We need a mount that joins a small gear motor to the housing of a rack-and-pinion lift. All positions are from the motor's shaft.

The housing's face is 62 × 50, and four M4 screws on a 50 × 38 rectangle run from outside through your part and the housing into the structure behind. In the housing's face are a pinion pocket of radius 12.5 and a slot 10.3 wide, centred 14 to one side along the 62, in which the rack runs 1 mm below the face. The rest is flat and must seat fully.

The motor is 42 in diameter, with a pilot 22 in diameter and 2 high. It has four M3 threads, 6 deep, on a 35 circle, at 45° to the rectangle's sides. At peak the rack is pushed with 120 N at the pinion's 10 mm radius. The motor has to come off together with its pinion for service. Twelve a year, used outdoors.

The motor's screws lie at radius 17.5, outside the pocket. The housing's face covers two of them, and the rack runs 1 mm from the other two. Their heads must therefore be sunk flush, and that sets the thickness: a countersink for M3 is 1.7 mm deep, and 3.04 mm of 6061 leaves 1.4 mm under it. An 8 mm screw then reaches 5 mm into the motor's 6 mm thread. The 2 mm pilot also stays within the plate.

The outline repeats the housing's 62 × 50 mm, so the plate closes it. The centre hole is 22.2 mm and locates the motor by its pilot.

Peak torque is 120 N × 10 mm = 1.2 N m, or 17 N on each motor screw. The rack also pushes the shaft along itself with 120 N, or 30 N a screw, and its 20° teeth push the shaft away with 120 N × tan 20° = 44 N, or 11 N a screw. Together that is 48 N on the worst screw, about 10 MPa in an M3, which is little. Undoing the four M4 screws, which pass 4.5 mm holes, frees plate, motor and pinion as one. It is a flat laser-cut part with four countersinks.

The part in CadQuery (millimetres):

```python
"""Lift motor plate."""

import cadquery as cq

CLEAR = {3: 3.4, 4: 4.5, 5: 5.5, 6: 6.6, 8: 9, 10: 11}
SINK = 2.24  # ISO 10642 head, in diameters
LIFT_CASE = (62, 50)
LIFT_SCREWS = (50, 38)
LIFT_PLATE_T = 3.04
LIFT_MOTOR = dict(d=42, length=68, pilot=22, pcd=35, holes=4, shaft=6, reach=22)


def make_lift_motor_plate():
    return (
        cq.Workplane("XY")
        .rect(*LIFT_CASE)
        .extrude(LIFT_PLATE_T)
        .edges("|Z")
        .fillet(4)
        .faces(">Z")
        .workplane(origin=(0, 0, LIFT_PLATE_T))
        .hole(LIFT_MOTOR["pilot"] + 0.2)
        .rarray(*LIFT_SCREWS, 2, 2)
        .hole(CLEAR[4])
        .polarArray(LIFT_MOTOR["pcd"] / 2, 180 / LIFT_MOTOR["holes"], 360, LIFT_MOTOR["holes"])
        .cskHole(CLEAR[3], SINK * 3, 90)
    )


result = make_lift_motor_plate()
```
